A floor-standing laboratory shaker needs a bottom that stands on four feet and carries the cabinet's walls. Datum: its underside and the cabinet's rear face; x runs right from the middle, seen from behind, y forward.

- Walls: inner faces at x ±308.5, y 1.5 and 618.5.
- Feet: M12 studs at x ±277, y 32 and 588. With a second loaded cabinet on top, each takes 700 N.
- Rear access cover: lies at y 0 to 1.5; M5 screws at x ±79 and ±237, 12 mm up.
- Electrics tray: M4 screws at x -257 and -103, y 72 and 558.
- Earth studs: M5, pressed into plain 5 mm holes, at x -284 and -76, y 110.
- Mains inlet: its flange fills x -303 to -277, y 1.5 to 5.5, from 23.5 mm up.
- No vents under the live parts.
- Indoor use; 400 a year.

The feet stand inboard of the walls, so their load bends the floor. The lever to the middle of the side flange is 306.5 - 277 = 29.5 mm. If a strip 60 mm wide, less the 13 mm stud hole, carries it, the stress is 6 × 700 × 29.5 / (47 × 4²) = 165 MPa. At 3 mm it would be 293 MPa, beyond S235's 235.

I therefore laser-cut and fold 4 mm S235 into a pan 617 mm square and 30 mm high, weld it into the cabinet and powder coat it. The flanges turn up: the side ones meet the walls, and the rear one backs the access cover. The corners are notched by 8 mm each way, so that the bends don't run into each other.

Four millimetres also hold five turns of M5, so the screws here need no nuts. The screws' holes are drilled and tapped after bending; those for the earth studs stay plain. Studs and threads are masked from the powder, so that they make contact. At its left end the rear flange is cut down to 22 mm, which clears the inlet by 1.5 mm.

CAD program (CadQuery, mm):

```python
"""Base. Its underside lies at z = 40, since z starts at the ground under the feet."""

import cadquery as cq

SIDES = (-1, 1)
HALF = 310
DEPTH = 620
BOTTOM = 40
T = 1.5
PLATE = 4
PAN_H = 30
ACCESS_LOW = [(x, 52) for x in (-237, -79, 79, 237)]
FOOT_X, FOOT_INSET = 277, 32
FEET = [(s * FOOT_X, y) for y in (FOOT_INSET, DEPTH - FOOT_INSET) for s in SIDES]
PORT_X = -290
TRAY_X = -180
TRAY_Y = (60, 570)
TRAY_HALF = 68
TRAY_SCREWS = [(TRAY_X + s * (TRAY_HALF + 9), y) for y in (TRAY_Y[0] + 12, TRAY_Y[1] - 12) for s in SIDES]
BASE_EARTHS = [(-284, 110), (-76, 110)]  # the inlet's earth has the first stud to itself


def holes(d, points, plane="XY", z=0, reach=12):
    """Holes that reach to both sides of their points."""
    return (
        cq.Workplane(plane, origin=(0, 0, z))
        .pushPoints(points)
        .circle(d / 2)
        .extrude(reach, both=True)
    )


def bent(length, width, height, t):
    """A sheet bent up at both ends of its length, with an inside radius of t."""
    low = (True, True, False)
    inside = (
        cq.Workplane(origin=(0, 0, t))
        .box(length - 2 * t, width, height, centered=low)
        .edges("|Y and <Z")
        .fillet(t)
    )
    return (
        cq.Workplane()
        .box(length, width, height, centered=low)
        .edges("|Y and <Z")
        .fillet(2 * t)
        .cut(inside)
    )


def tray(length, width, height, t):
    """A pan that stands on z = 0, with open corners."""
    sides = bent(length, width - 4 * t, height, t)
    ends = bent(width, length - 4 * t, height, t).rotate((0, 0, 0), (0, 0, 1), 90)
    return sides.union(ends)


# room for the inlet
inlet = cq.Workplane(origin=(-HALF, 0, BOTTOM + 22)).box(
    PORT_X + 16 + HALF, 8, PAN_H - 22, centered=False
)

result = (
    tray(2 * (HALF - T), DEPTH - 2 * T, PAN_H, PLATE)
    .translate((0, DEPTH / 2, BOTTOM))
    .cut(inlet)
    .cut(holes(13, FEET, z=BOTTOM))
    .cut(holes(5, ACCESS_LOW, "XZ"))
    .cut(holes(4, TRAY_SCREWS, z=BOTTOM))
    .cut(holes(5, BASE_EARTHS, z=BOTTOM))
)
```
